Design the joint between a thin piston rod and the metal tab it pushes, in a small air-driven gripper.

The rod is 1 mm thick and ends in a 1.6 mm ball. With the ball's centre as datum and z towards the tab, the tab runs from z 3.45 to 4.97 and has an M1.6 thread. A locknut 1 mm thick sits against its near face. The rod pushes with 17.2 N, three times a second, and must be free to tilt by 6 degrees. On the return stroke the tab only pushes the piston back into its vented cylinder. The joint pulls on the piston when the jaws are moved by hand without air, and it must not let go of the ball then.

The joint runs inside a 5.6 mm glass bore for part of the stroke. It is screwed in from the ball's side. Only the tab's back can then be reached, and from there it must be turned and held while the nut is locked. No oil. 1,000 a year.

The ball has to go in once and stay. So the end is a cup with a thin lip that is rolled over the ball after fitting. This asks for a ductile metal: brass C260, which also runs dry against a stainless ball.

The cup is 2.3 mm outside with a 1.65 mm bore, well inside the glass. The lip is turned straight, then closed to 1.25 mm. That holds the 1.6 mm ball and leaves the 1 mm rod room to tilt. The thrust goes into the cup's conical floor.

Behind it, a 1.1 mm neck gives the M1.6 thread a run-out; it carries 17.2 / 0.95 = 18 MPa. The stud ends flush with the tab's back, where a slot 0.4 mm wide and 0.5 mm deep takes a screwdriver to turn the end and hold it against the nut. The slot is sawn first, then the piece is turned.

The model, in CadQuery:

```python
"""Rod end. Origin: the centre of the small ball. A cup on an M1.6 stud; as turned, its lip is straight (close = 0).

A screwdriver, through the tab from its back, runs it in by the slot and holds it while the nut is locked."""

import math
import cadquery as cq

M1_6 = 1.6
DRILL_POINT = 140
EDGE = 0.2
BRACKET_T = 1.52
ARM_T = BRACKET_T
ROD_REACH = 11.9
BALL_DEPTH = 3.25
SOCKET_POINT = 118
ROD_L, SMALL_BALL_D = 11.7, 1.6  # between the balls' centres
CUP_D, CUP_BORE, CUP_BACK, RELIEF_D, RELIEF_L = 2.3, 1.65, 1.45, 1.1, 0.9
LIP_FROM, LIP_TO, LIP_CLOSE = 0.2, 0.65, 0.4  # the cup's rolled lip
CUP_TIP = SMALL_BALL_D / 2 / math.sin(math.radians(SOCKET_POINT / 2))
ROD_END_L = BALL_DEPTH + ROD_REACH + ARM_T - ROD_L  # from the small ball's centre
SLOT_W, SLOT_DEPTH = 0.4, 0.5  # for a screwdriver, in the tip of the rod end


def point_length(d, angle=DRILL_POINT):
    """The length of a drill's cone."""
    return d / 2 / math.tan(math.radians(angle / 2))


def turned(*profile):
    """A solid of revolution about z from (diameter, z) corners."""
    return (
        cq.Workplane("XZ")
        .polyline([(d / 2, z) for d, z in profile])
        .close()
        .revolve(360, (0, 0, 0), (0, 1, 0))
    )


lip_to = LIP_TO
close = LIP_CLOSE

stud = CUP_BACK + RELIEF_L
body = turned((0, CUP_TIP), (CUP_BORE, CUP_TIP - point_length(CUP_BORE, SOCKET_POINT)), (CUP_BORE, -LIP_FROM), (CUP_BORE - close, -lip_to),
              (CUP_D - close, -lip_to), (CUP_D, -LIP_FROM), (CUP_D, CUP_BACK), (RELIEF_D, CUP_BACK), (RELIEF_D, stud), (M1_6, stud),
              (M1_6, ROD_END_L - EDGE), (M1_6 - 2 * EDGE, ROD_END_L), (0, ROD_END_L))
slot = cq.Workplane("XY", origin=(0, 0, ROD_END_L)).rect(CUP_D, SLOT_W).extrude(-SLOT_DEPTH)
end = body.cut(slot)

result = end
```
